A mower's hood swings on bolts above a crossbar of its tubular guard. The bolts need eyes that are welded to that bar.
- The bar is a round steel tube, 32 mm across.
- The bolt is an M8, parallel to the bar and 41.9 mm from its axis.
- Two eyes stand beside each hinge knuckle, which is 22 mm in diameter and 30 mm wide. There are two hinges.
- The hood opens by 70 degrees, and nothing may foul it at the knuckle.
- The hood weighs 8 kg and a gas spring adds 120 N, so about 200 N in all.
- It stands in the weather. 1,200 are needed a year.

Even if one eye took all 200 N, the bolt would press on it with only 200 / (8 x 5) = 5 MPa. The shape is therefore ruled by the weld and by the hood's swing.

I cut it from 5 mm S235, a flat piece straight from the laser that welds well to the guard. Its root is a hollow of 16.05 mm radius that sits on the tube like a saddle. The piece finds its own distance from the bar, and the weld gets a seam about 26 mm wide on each face.

From there it tapers to a round eye of 10 mm radius. This is 1 mm less than the knuckle's, so whatever clears the knuckle clears the eye too. The hole is 8.3 mm, close enough to guide the hood and still easy to bolt.

The model, in FreeCAD:

```python
"""Hinge lug."""

import math
import FreeCAD as App
import Part
from FreeCAD import Vector

SEAM = 0.05  # play of a fitted weld
TUBE_D = 32
HOOP_CORNER = Vector(206, -139.5, 430)
HINGE = (-115, 464)
LUG_T = 5


def polar(radius, angle, centre=(0, 0)):
    return Vector(
        centre[0] + radius * math.cos(math.radians(angle)),
        centre[1] + radius * math.sin(math.radians(angle)),
        0,
    )


HOOP_AXIS = (HOOP_CORNER.y, HOOP_CORNER.z)
reach = math.dist(HINGE, HOOP_AXIS)
radius = 10
hole = 8.3
thickness = LUG_T

# The flanks are tangent to a wheel of root_radius round the tube's axis
# and to the round end, and stop at the tube.
root_radius = 14
tube_radius = TUBE_D / 2 + SEAM
normal = math.degrees(math.acos((root_radius - radius) / reach))
corner = normal - math.degrees(math.acos(root_radius / tube_radius))

tube_low = polar(tube_radius, -corner)
tube_high = polar(tube_radius, corner)
end_low = polar(radius, -normal, (reach, 0))
end_high = polar(radius, normal, (reach, 0))

outline = Part.Wire([
    Part.LineSegment(tube_low, end_low).toShape(),
    Part.Arc(end_low, polar(radius, 0, (reach, 0)), end_high).toShape(),
    Part.LineSegment(end_high, tube_high).toShape(),
    Part.Arc(tube_high, polar(tube_radius, 0), tube_low).toShape(),
])
lug = Part.Face(outline).extrude(Vector(0, 0, thickness))

result = lug.cut(Part.makeCylinder(hole / 2, thickness + 2, Vector(reach, 0, -1)))
Part.show(result)
```
